A clear lid is held on an underwater case by two latches, each pulling on an angled catch whose 18 mm wide leg lies on the lid's top and reaches 19 mm in from the edge; this part goes between leg and lid to set the latch's reach. The lid's top edge is rounded by 3 mm, two M3 screws pass through 14 mm in from the edge and 5 mm to each side of the middle, and the latched lid must float 0.4 mm off the rim although the latches' reach scatters by 0.4 mm either way. The pull peaks at 255 N, the place is wet with sea water, and 40 are fitted a year.

What varies here is thickness, so the part is a flat packer made as a set from 0.1 to 1 mm in steps of 0.1, with 0.5 mm as the middle. The fitter changes it until a 0.4 mm feeler just slides under the lid.

Stainless 316 shim stock stands the sea and does not creep. One laser program cuts every thickness, since the outline never changes.

It is 18 mm wide like the catch, and runs from 3 to 19 mm in from the edge. That covers all the flat under the leg and stays off the rounding. The 255 N pull from outside the lid's edge and pry on the screws, so the 270 mm² left by the holes presses on the lid with about 2 MPa on average. The two 3.4 mm holes clear the M3 screws, which keep the shim in place. The corners have a 1 mm radius.

The model, in CadQuery:

```python
"""Catch shim. It covers the flat of the lid under the catch's leg; y runs in from the lid's edge."""

import cadquery as cq

CLEAR = {3: 3.4, 4: 4.5}
LID_EDGE = 3
LATCH_W = 18
CATCH_LEG, CATCH_HOLES = 19, [(-5, 14), (5, 14)]  # its leg lies on the lid's top; the holes count across, and in from the edge
CATCH_SHIM = 0.5  # picked from 0.1 to 1 in steps of 0.1, until a feeler of the lid's gap just slides under the latched lid

result = (
    cq.Workplane("XY")
    .center(0, (CATCH_LEG + LID_EDGE) / 2)
    .rect(LATCH_W, CATCH_LEG - LID_EDGE)
    .extrude(CATCH_SHIM)
    .edges("|Z")
    .fillet(1)
    .cut(cq.Workplane("XY").pushPoints(CATCH_HOLES).circle(CLEAR[3] / 2).extrude(CATCH_SHIM))
)
```
